Chassis of a 1U rack power unit; it carries everything. x from middle, y back from front, z up from underside, mm. Envelope 442 x 443 x 43.5 including the 1.21 cover, which laps outside the sides to y 211, inside behind.
- Plugs 43.2 x 10: x ±35.25/±105.75/±176.25, z 12.2; M3 at ±29.3.
- Board standoffs, hole 4.2: x 0/±70/±140/±210, y 22; x ±49/±147/±210, y 166.
- Guide rivets: x ±49/±147, y 202.5/290.5/378.5.
- Supplies: x 0/±98, mouths y 386, heads 43 high to y 443; groove underneath 22 x 4.5, 15 left of centre. Bar inverted ones.
- Cover M3: x 0/±101/±202, y 6.5; sides y 100/195/250/370, corners x ±183.2 and y 414, z 35.3.
- Ear nuts, hole 5.4, seats 442 apart: y 20/50/393/423, z 16.25/27.25.
- Rear: lamps x -183.2±5/±15, z 20/27, screws ±24, z 18; M4 studs x 175.2/191.2, z 15.
10 kg hangs from the front ears; 11 l/s enters in front. 2,000 yearly.

At 443 mm long and 2,000 a year, the pan is turret punched from 1.21 mm DC01 and folded in eight bends, with no dedicated die. It is powder coated, with threads and earthing faces masked.

A 43 mm supply head cannot share the height with a floor and a cover, so the rear is cut back 294 mm wide to the bay mouths. The corners left over fold round into three walls each, which the cover's screws close into boxes.

The front has 47 x 13.2 mm port windows and 173 hexagons of 4.8 mm across flats. These give 34.5 cm², so 11 l/s enters at 3.2 m/s. Drawn collars 1.1 mm high make 2.3 mm of M3 thread in thin sheet.

At the rear, pads embossed 1.5 mm bring the ear seats out to the same 442 mm as the cover's skirt in front. A 20 mm wide tab lanced from each bay floor stands 3.4 mm high, inside the supply's groove, and stops an inverted supply. Guide rivets are countersunk to keep the underside flat.

CAD program (FreeCAD, mm):

```python
"""Pan."""

import math
import FreeCAD as App
import Part
from FreeCAD import Vector

W, H, D = 442, 43.5, 443  # under the 43.65 of 1U when painted
T, BEND = 1.21, 0.65  # 18 gauge steel and its inside radius
R = T + BEND
LAP_GAP = 0.3  # between the cover's flanges and the pan's walls, for the bends' tolerance
PAN_X = W / 2 - T - LAP_GAP  # outside of the pan's sides
RECESS_X, MOUTH = 147, 386  # the rear is cut back this wide, to the mouths of the bays
RELIEF = 2  # slot where a flange ends inside the blank
CORNER_Z = R + 0.25  # front and rear walls widen here to close the corners
FRONT_X = PAN_X - R - 1  # the front's bend ends here, so that the brake's punch passes the side collars
RECESS_Y = MOUTH + 0.2  # the walls of the recess butt against the outer guides
FLOOR_REAR = RECESS_Y - RELIEF
LIP = 13  # flange on top of the front
COLLAR = 1.1  # height of the drawn collars, tapped M3
FLAT_HEAD = {3: (3.8, 5.6), 4: (4.5, 7.5)}  # hole and head of undercut countersunk screws: DIN 965 heads
FRONT_SCREWS = [(101 * i, 6.5) for i in range(-2, 3)]
SIDE_Z, SKIRT_Y, TUCK_Y = 35.3, (100, 195), (250, 370)  # cover screws in the sides
CORNER_X, CORNER_Y = (RECESS_X + PAN_X) / 2, MOUTH + 28  # a screw in both walls of each rear corner makes it a box that carries the bays
PORT_PITCH, PORT_Z = 70.5, 12.2
PORT_X = [(i - 2.5) * PORT_PITCH for i in range(6)]
WINDOW_W, WINDOW_H, PORT_SCREW_X = 47, 13.2, 29.3
VENT, VENT_DX, VENT_Z = 4.8, PORT_PITCH / 12, 23.2
VENT_DZ = VENT_DX / math.cos(math.radians(30))
NAME_FIELDS = {(-35, 4), (-34, 3), (31, 4), (33, 4), (35, 4)}  # column and row of vents left shut in the top corners
VENTS = [(i * VENT_DX, VENT_Z + j * VENT_DZ / 2) for j in range(5) for i in range(-35, 36) if (i + j) % 2 and (i, j) not in NAME_FIELDS]
SLOT_L, SLOT_H, SLOT_Z, SLOT_PITCH = 7.5, 1.25, 3.75, PORT_PITCH / 7
SLOT_X = [(i - 20.5) * SLOT_PITCH for i in range(42)]
EAR_SCREWS = [(y, dz) for y in (20, 50) for dz in (-5.5, 5.5)]
NUT_HOLE = 5.4  # for a self-clinching M4 nut
PAD, PAD_CORNER, PAD_Y = (40, 20, 1.5), 3, D - sum(y for y, _ in EAR_SCREWS) / 4  # at the rear an ear sits on a pad as high as the cover's skirt
BAY_PITCH = 98
BAY_X = [i * BAY_PITCH for i in (-1, 0, 1)]
BODY_L = 208
NOSE = MOUTH - BODY_L
GUIDE_X = [(i - 1.5) * BAY_PITCH for i in range(4)]
REAR_SCREW_Y = MOUTH - 7.5
RIVET_HOLE = 3.1
RIVET_HEAD = 6
RIVET_Y = [REAR_SCREW_Y - 88 * i for i in range(3)]
KEY_X, KEY_Y, KEY_W, KEY_L = -15, MOUTH - 15, 20, 4  # tab that bars a supply put in upside down
STANDOFF_D = 4.2
BOARD_REAR = NOSE - 2
BOARD_HOLES = [(70 * i, 22) for i in range(-3, 4)] + [(x, BOARD_REAR - 10) for x in (-210, *GUIDE_X, 210)]
LAMP_Z = 18  # lamps are in the left rear corner, earth in the right
LAMPS = [(10 * i - 15, y) for y in (2, 9) for i in range(4)]
LAMP_SCREWS = [(-24, 0), (24, 0)]
LAMP_HOLE = 3.6
STUD_D, EARTH = 4, [(CORNER_X + dx, 15) for dx in (-8, 8)]  # for a two-hole lug
SIDES = (-1, 1)


def face(origin, normal):
    """A place whose z points along the normal."""
    return App.Placement(Vector(*origin), App.Rotation(Vector(0, 0, 1), Vector(*normal)))


def at(places, tool):
    """A copy of the tool at each place."""
    return [tool.transformed(place.toMatrix()) for place in places]


def block(xs, ys, zs):
    """A box between two values on each axis."""
    size = [max(v) - min(v) for v in (xs, ys, zs)]
    return Part.makeBox(*size, Vector(min(xs), min(ys), min(zs)))


def flange(start, end, height):
    """An edge flange of a sheet on z = 0: it rises on the right of the line from start to end."""
    start = Vector(*start)
    along = Vector(*end) - start
    outward = along.cross(Vector(0, 0, 1)).normalize()
    k = math.sqrt(0.5)

    def point(u, v):
        return start + outward * u + Vector(0, 0, v)

    outer = Part.Arc(point(0, 0), point(R * k, R - R * k), point(R, R)).toShape()
    wall = Part.makePolygon([point(R, R), point(R, height), point(BEND, height), point(BEND, R)])
    inner = Part.Arc(point(BEND, R), point(BEND * k, R - BEND * k), point(0, T)).toShape()
    edge = Part.makeLine(point(0, T), point(0, 0))
    return Part.Face(Part.Wire([outer, *wall.Edges, inner, edge])).extrude(along)


def boss(length, width, rise, corner):
    """The shape of an emboss, on z = 0, its length along y; its hollow is the same shape, one sheet lower."""
    xs = (-width / 2 - rise, width / 2 + rise)
    ys = (-length / 2 - rise, length / 2 + rise)
    body = block(xs, ys, (-rise, rise))
    body = body.makeFillet(corner + rise, [e for e in body.Edges if e.BoundBox.ZLength > rise])
    body = body.makeChamfer(rise, [e for e in body.Edges if e.BoundBox.ZMin > rise / 2])
    return body.common(block(xs, ys, (0, rise)))


def countersinks(places, hole, head, angle=90):
    depth = (head - hole) / 2 / math.tan(math.radians(angle / 2))
    cone = Part.makeCone(hole / 2, head / 2, depth, Vector(0, 0, -depth))
    return at(places, cone.fuse(Part.makeCylinder(hole / 2, T - depth, Vector(0, 0, -T))))


def holes(places, d):
    return at(places, Part.makeCylinder(d / 2, 2 * T, Vector(0, 0, -T)))


def rear(px, pz):
    return face((px, D, pz), (0, 1, 0))


def vent(vx, vz):
    radius = VENT / math.cos(math.radians(30)) / 2
    angles = [math.radians(60 * i) for i in range(6)]
    points = [Vector(vx + radius * math.cos(a), 0, vz + radius * math.sin(a)) for a in angles]
    return Part.Face(Part.makePolygon(points + points[:1])).extrude(Vector(0, T, 0))


def window(px, pz, width, height):
    return block((px - width / 2, px + width / 2), (0, T), (pz - height / 2, pz + height / 2))


SIDE_EARS = [(y, H / 2 + dz) for ey, dz in EAR_SCREWS for y in (ey, D - ey)]  # the ears fit at either end
EAR_NUT_PLACES = [face((s * (PAN_X - T + PAD[2] * (y > D / 2)), y, z), (-s, 0, 0)) for s in SIDES for y, z in SIDE_EARS]
CORNER_SCREW_PLACES = [rear(s * CORNER_X, SIDE_Z) for s in SIDES] + [face((s * RECESS_X, CORNER_Y, SIDE_Z), (-s, 0, 0)) for s in SIDES]

x, y, top, pad = PAN_X - R, D - R, H - T, boss(*PAD, PAD_CORNER)

# half of the floor, with its side, rear corner and the wall of the recess
right = (
    block((0, x), (R, y), (0, T))
    .cut(block((-1, RECESS_X + R), (FLOOR_REAR, D), (0, T)))
    .cut(block((RECESS_X, RECESS_X + R + 1), (FLOOR_REAR, RECESS_Y), (0, T)))
    .fuse(flange((x, R), (x, y), H - R))
    .fuse(flange((x, y), (RECESS_X + R, y), H - R))
    .fuse(block((RECESS_X, PAN_X), (D - T, D), (CORNER_Z, H - R)))
    .fuse(flange((RECESS_X + R, y), (RECESS_X + R, RECESS_Y), H - R))
    .fuse(at([face((PAN_X, PAD_Y, H / 2), (1, 0, 0))], pad))
    .cut(at([face((PAN_X - T, PAD_Y, H / 2), (1, 0, 0))], pad))
)

pan = (
    right.fuse(right.mirror(Vector(0, 0, 0), Vector(1, 0, 0)))
    .fuse(flange((-FRONT_X, R), (FRONT_X, R), R + 1))
    .fuse(block((-PAN_X, PAN_X), (0, T), (CORNER_Z, top - R)))
    .fuse(flange((-x, R), (x, R), LIP).rotated(Vector(0, 0, 0), Vector(1, 0, 0), -90).translated(Vector(0, 0, top)))
    .removeSplitter()
)

for bx in BAY_X:
    xs = (bx + KEY_X - KEY_W / 2, bx + KEY_X + KEY_W / 2)
    pan = pan.cut(block(xs, (KEY_Y - KEY_L, KEY_Y), (0, T)))
    pan = pan.fuse(block(xs, (KEY_Y - T / 2, KEY_Y + T / 2), (0, KEY_L + T / 2)))

# tapped collars, drawn up from the sheet's inner face
collar_places = (
    [face((px + s * PORT_SCREW_X, T, PORT_Z), (0, 1, 0)) for px in PORT_X for s in SIDES]
    + [face((sx, sy, top - T), (0, 0, -1)) for sx, sy in FRONT_SCREWS]
    + [face((s * (PAN_X - T), sy, SIDE_Z), (-s, 0, 0)) for s in SIDES for sy in SKIRT_Y]
)
pan = pan.fuse(at(collar_places, Part.makeCylinder((3 + T) / 2, COLLAR)))
pan = pan.cut(holes(collar_places, 3))

pan = pan.cut(holes(EAR_NUT_PLACES, NUT_HOLE))
tuck_places = [face((s * PAN_X, sy, SIDE_Z), (s, 0, 0)) for s in SIDES for sy in TUCK_Y]
pan = pan.cut(countersinks(tuck_places + CORNER_SCREW_PLACES, *FLAT_HEAD[3]))
rivet_places = [face((gx, ry, 0), (0, 0, -1)) for gx in GUIDE_X for ry in RIVET_Y]
pan = pan.cut(countersinks(rivet_places, RIVET_HOLE, RIVET_HEAD, 120))
pan = pan.cut(holes([face((hx, hy, 0), (0, 0, 1)) for hx, hy in BOARD_HOLES], STANDOFF_D))
pan = pan.cut(holes([rear(lx - CORNER_X, ly + LAMP_Z) for lx, ly in LAMPS + LAMP_SCREWS], LAMP_HOLE))
pan = pan.cut(holes([rear(*p) for p in EARTH], STUD_D))

front_openings = (
    [vent(*p) for p in VENTS]
    + [window(px, PORT_Z, WINDOW_W, WINDOW_H) for px in PORT_X]
    + [window(sx, SLOT_Z, SLOT_L, SLOT_H) for sx in SLOT_X]
)
pan = pan.cut(front_openings)

result = pan.removeSplitter()
Part.show(result)
```
